Design the lug that takes the push of a luffing ram into a crane's boom; one sits on each side, 40 a year. Measured from the boom's pivot, x along it and z up, the ram's 50 mm pin is at x = 1,550, z = −110. The ram's eye is 268 mm wide and 110 mm across. The boom is a box 270 mm wide whose sides are flat only from z = 175 to 447, with a round belly below. At its relief pressure the ram puts 129 kN on each lug, always within 17° of the boom's length. Rain and road dirt reach the joint.

The push runs nearly along the boom, 285 mm below the flat side where I can weld. So the lug is bent like a short cantilever, and its width matters more than its thickness.

I use 10 mm S355 plate. At z = 175 it is about 325 mm wide: 129 kN × 285 mm over 10 × 325² / 6 gives about 210 MPa. It narrows towards the pin, as the bending does, and ends in corners of 55 mm radius. The 50 mm hole bears with 129,000 / (50 × 10) = 258 MPa, below yield.

The upper part overlaps the flat side as far as z = 320, which gives 145 mm of height for the side welds. Large radii of 150 and 200 mm ease the change of width. Laid on the boom's sides, the two lugs stand 270 mm apart and take the ram's eye with 1 mm on each side. The laser leaves the pin holes small; both are bored in line after welding.

CAD program (CadQuery, mm):

```python
"""Crane ram lug, drawn flat from the boom's pivot: x runs along the boom, y is the brief's z, and z is the plate's thickness."""

import cadquery as cq

CRANE_RAM_PIN = (1550, -110)
DOUBLER_T = 10
CRANE_RAM_PIN_DIAMETER = 50


def outline(thickness, *corners):
    """A polygon plate; a third number rounds that corner."""
    plate = cq.Workplane("XY").polyline([c[:2] for c in corners]).close().extrude(thickness)
    for x, y, radius in (c for c in corners if len(c) == 3):
        corner = cq.selectors.NearestToPointSelector((x, y, thickness / 2))
        plate = plate.edges("|Z").edges(corner).fillet(radius)
    return plate


lug = outline(
    DOUBLER_T,
    (1395, 320, 20), (1395, 130, 150), (1490, -165, 55), (1630, -165, 55), (1722, 150, 200), (1718, 320, 30),
)
pin_hole = cq.Workplane("XY").center(*CRANE_RAM_PIN).circle(CRANE_RAM_PIN_DIAMETER / 2).extrude(DOUBLER_T)

result = lug.cut(pin_hole)
```
